A hinge swings back and forth all day, and its locknut must not feel it. Your part lies between the moving half and the springs under the nut, and stays still with the pin.

From the moving side it meets a plain bush's flange, 12 across and 6 inside, which rubs on it through 180°. On the other side sits a disc spring, 12.5 across, which bears with its outer edge and presses with 550 N. The pin is 5.98 across, with one flat 2.5 from its middle. The recess around all this is 20 across, and 1 to 2 mm of height is free. Indoors, dry, no oil. Yearly need: 6,000.

The pin's flat is the only thing to hold on to, so the hole is a D: 6.1 across with its flat 2.55 from the middle. That slides on easily and still can't turn past the pin.

The spring bears at a radius of 6.25, but the bush's flange supports only up to 6. The washer has to carry the load across that step without dishing, so it is 1.5 thick. Its outside is 13.5, which leaves 0.5 beyond the spring's edge and ample room in the recess.

Hole and outline are punched together in a compound die from DC01 sheet, which keeps them true to each other. Tumbling takes off the burr, which would otherwise score the bush's flange, and zinc plating keeps rust off the rubbing face.

The part in CadQuery (millimetres):

```python
"""Wrist washer."""

import math
import cadquery as cq

KEY_T = 1.5

PIN = 6
SPRING = 12.5
FLAT = round(0.41 * PIN, 1)  # at the thread's root


def d_hole(d, flat, thick):
    """A round hole with one flat toward +x."""
    y = math.sqrt((d / 2) ** 2 - flat**2)
    return (
        cq.Workplane("XY")
        .moveTo(flat, y)
        .threePointArc((-d / 2, 0), (flat, -y))
        .close()
        .extrude(thick)
    )


result = (
    cq.Workplane("XY")
    .circle((SPRING + 1) / 2)
    .extrude(KEY_T)
    .cut(d_hole(PIN + 0.1, FLAT + 0.05, KEY_T))
)
```
